This sheet closes the front half of a switchgear cabinet's left side. Behind it warm air rises from the drawers. It carries only itself, but must be earthed through its fixings. The next cabinet stands 10 mm away, so nothing may stick out at the side.

Measured in, back and up from the frame's lower front left corner:

- The corner post's rear flange lies 48 to 50 back. It has three slots, 2.2 wide and 31 high, 19.25 in, at 400, 1100 and 1800 up.
- The middle post has a flat face 20 in, from 435 to 485 back. Its pilots for 5.5 thread-forming screws are 474 back, at 300, 800, 1350 and 1840 up. The rear sheet's foot laps over yours under the same screws.
- That post's end tabs, with screw heads on or under them, come out to 2 in at 50 to 57 and 1893 to 1900 up.
- Rails bound the opening at 50 and 1900 up.

Yearly need: 600.

One edge hooks in and the other is screwed, so a single row of four screws holds two sheets. The front edge has three tongues, 30 mm high, which slide forward through the post's slots and reach 7 mm past its flange.

The rear edge steps inward to a foot on the middle post's recessed face. The outer skin is thus flush with the frame, and the screw heads stay sunk, clear of the next cabinet. The foot has 6 mm clearance holes; the screws form their thread in the post and bond the sheet to earth.

It is 1.5 mm galvanised steel, laser-cut and folded, with no coating to scrape off at the joints. Returns along both long edges stiffen the flat face, which is 384.5 mm wide and 1848 high. That height leaves 1 mm to the rails above and below. The foot and its return stop another 9 mm short at both ends, to pass the post's tabs and their screws.

The model, in build123d:

```python
"""Left front sheet."""

from math import radians, sin, tan
from build123d import *

T = 2
THIN = 1.5
SHEET_BEND = 2
CLEAR = 6
WEB = 50
WAIST = 1900
MID_Y = 460
MID_RECESS = 20
SHEET_SCREWS, SHEET_SCREW_OFF, TONGUES = (300, 800, 1350, 1840), 14, (400, 1100, 1800)
CUT = Mode.SUBTRACT


def outline(*corners):
    """A face through corners (u, v) or (u, v, radius)."""
    points, ends, edges = [Vector(c[:2]) for c in corners], [], []
    for k, corner in enumerate(corners):
        here, r = points[k], corner[2] if len(corner) > 2 else 0
        back, on = (points[k - 1] - here).normalized(), (points[(k + 1) % len(points)] - here).normalized()
        half = radians(back.get_angle(on)) / 2
        ends.append((here + back * r / tan(half), here + on * r / tan(half)))
        if r:
            edges.append(Edge.make_three_point_arc(ends[k][0], here + (back + on).normalized() * (r / sin(half) - r), ends[k][1]))
    edges += [Edge.make_line(a[1], b[0]) for a, b in zip(ends, ends[1:] + ends[:1]) if (a[1] - b[0]).length > 1e-5]
    face = Face(Wire.combine(edges, tol=1e-4)[0])
    return face if face.normal_at().Z > 0 else -face


def folded(path, t, side=1, r=None):
    """The section of a strip of thickness t bent along a path; the metal lies to its left (1), its right (-1) or astride it (0)."""
    points, r = [Vector(p) for p in path], r or t
    ways = [(b - a).normalized() for a, b in zip(points, points[1:])]
    left, right = [], []
    for point, before, after in zip(points, ways[:1] + ways, ways + ways[-1:]):
        mitre, turn = Vector(0, 0, 1).cross(before + after) / (1 + before.dot(after)), round(before.cross(after).Z, 6)
        for edge, sign in ((left, 1), (right, -1)):
            at = point + mitre * t * (side + sign) / 2
            edge.append((at.X, at.Y, 0 if not turn else r if turn * sign > 0 else r + t))
    return outline(*right, *left[::-1])


def rect(u0, u1, v0, v1, r=0):
    return outline((u0, v0, r), (u1, v0, r), (u1, v1, r), (u0, v1, r))


def rects(w, h, points=((0, 0),), r=0):
    face = rect(-w / 2, w / 2, -h / 2, h / 2, r)
    return [Pos(u, v) * face for u, v in points]


def discs(d, points=((0, 0),)):
    return [Pos(u, v) * Face(Wire.make_circle(d / 2)) for u, v in points]


def on_x(x, *faces):
    """Faces drawn in (y, z), on the plane at x, facing +x."""
    return Sketch([Plane.YZ.offset(x) * f for f in faces])


def on_z(z, *faces):
    """Faces drawn in (x, y), on the plane at z, facing +z."""
    return Sketch([Plane.XY.offset(z) * f for f in faces])


post_y = WEB
way = 1
low = WEB + 1
seat = MID_RECESS

edge, step, line = post_y + way * T, MID_Y - way * WEB / 2, MID_Y + SHEET_SCREW_OFF
with BuildPart() as sheet:
    extrude(on_z(low, folded([(MID_RECESS - 4, edge), (0, edge), (0, step + way * THIN), (seat - THIN, step + way * THIN), (seat - THIN, line + way * 8)], THIN, -way, SHEET_BEND)), WAIST - 1 - low)
    extrude(on_x(0, *rects(WEB + 2 * SHEET_BEND, 20, [(MID_Y, WEB), (MID_Y, WAIST)])), MID_RECESS, mode=CUT)
    for z in TONGUES:
        extrude(on_z(z - 15, folded([(MID_RECESS - THIN, edge - way * 11), (MID_RECESS - THIN, edge), (10, edge)], THIN, -way, SHEET_BEND)), 30)
    extrude(on_x(seat, *discs(CLEAR, [(line, z) for z in SHEET_SCREWS])), -THIN, mode=CUT)

result = sheet.part
```
